A small stepper motor drives a ball screw along the back of an upright deck, and this piece holds the motor in line with the screw. The motor is a NEMA 17, 42.3 mm square, with a 22 mm pilot 2 mm high and four M3 threads on a 31 mm square. Its shaft is 22 mm long, and the last 6 mm enter a coupling. From the motor's axis, the deck's face lies 22 mm away. The deck has a pocket there, 1 mm deep, 44.04 mm wide and 15 mm long, ending in a shoulder toward the coupling, its corners relieved with a 4 mm drill; two 4.5 mm holes lie 8 mm to either side of the axis, 4 mm before that shoulder. Screw thrust is taken elsewhere, so the load is the motor's 0.13 kg and at most 0.14 N m. It sits inside a dry, clean housing. Volume is 300 a year.

Alignment is the task here; the load is slight. The bracket is an 8 mm plate of 6061, 44 mm wide, milled in outline with the pilot's bore in the same set-up. The pocket's 0.04 mm of play then places the axis sideways.

The foot is 23 mm from the axis, so it sits 1 mm deep in the pocket and leaves 0.85 mm between the motor's side and the deck. The pocket is 7 mm longer than the bracket is thick. Bracket and motor can be set down at its rear and slid up to the shoulder, which guides the shaft into the coupling.

The bore is 22.04 mm with a lead-in, and four 3.4 mm holes pass the motor's screws. The foot has two M4 threads, 8.5 mm deep, with 2 mm of wall on each side. A thickness of 8 mm also leaves 8 mm free in front of the coupling.

The model, in build123d:

```python
"""Motor bracket."""

from build123d import *

PITCH = {2: 0.4, 2.5: 0.45, 3: 0.5, 4: 0.7, 5: 0.8}  # ISO 261 coarse
CLEAR = {2: 2.4, 2.5: 2.9, 3: 3.4, 4: 4.5}  # ISO 273 medium
LEAD_IN = 0.5
SLIP = 0.04  # a spigot is this much under its bore, and a block under its seat
FOOT_DEEP = 8.5


def grid(wide, high, at=(0, 0)):
    return [(at[0] + i * wide / 2, at[1] + k * high / 2) for i in (-1, 1) for k in (-1, 1)]


SCREW_X = -31
DECK_X = -9
SEAT = 1
FOOT_U, FOOT_V, SUPPORT_BACK, SUPPORT_H = DECK_X + SEAT - SCREW_X, (-8, 8), -17, 34
MOTOR_PILOT = 22
MOTOR_HOLES = 31
MOTOR_BRACKET_T, MOTOR_BRACKET_H = 8, 44
HIGH = (Align.CENTER, Align.CENTER, Align.MAX)


def over(points, z):
    return [Location((u, v, z)) for u, v in points]


def facing(points, way):
    """Places at these points whose z looks along way."""
    return [Plane(p, z_dir=way).location for p in points]


def drilled(places, d, deep=None):
    with Locations(*places):
        Hole(d / 2, deep)


def tapped(places, d, deep=None):
    """A thread at its major diameter; a blind one is drilled three pitches deeper."""
    with Locations(*places):
        Hole(d / 2, deep)
        if deep:
            Hole((d - PITCH[d]) / 2, deep + 3 * PITCH[d])


def bored(z, d, deep=None):
    """A seat on the piece's axis, entered from z through a lead-in."""
    with Locations((0, 0, z)):
        Hole(d / 2, deep)
        Cone(d / 2, d / 2 + LEAD_IN, LEAD_IN, align=HIGH, mode=Mode.SUBTRACT)


def plate(us, vs, radius=0):
    with BuildSketch() as outline:
        with Locations((sum(us) / 2, sum(vs) / 2)):
            Rectangle(us[1] - us[0], vs[1] - vs[0])
        if radius:
            fillet(outline.vertices(), radius)
    return outline.sketch


def both(size):
    return -size / 2, size / 2


def feet(u, thick):
    return [(u, v, thick / 2) for v in FOOT_V]


def support_outline(back=SUPPORT_BACK, high=SUPPORT_H, foot=FOOT_U):
    with BuildSketch() as outline:
        add(plate((back, foot), both(high)))
        chamfer(outline.vertices().group_by(Axis.X)[0], 2)
    return outline.sketch


def motor_bracket_outline():
    return support_outline(-MOTOR_BRACKET_H / 2, MOTOR_BRACKET_H)


with BuildPart() as bracket:
    extrude(motor_bracket_outline(), amount=MOTOR_BRACKET_T)
    bored(MOTOR_BRACKET_T, MOTOR_PILOT + SLIP)
    drilled(over(grid(MOTOR_HOLES, MOTOR_HOLES), MOTOR_BRACKET_T), CLEAR[3])
    tapped(facing(feet(FOOT_U, MOTOR_BRACKET_T), (1, 0, 0)), 4, FOOT_DEEP)

result = bracket.part
```
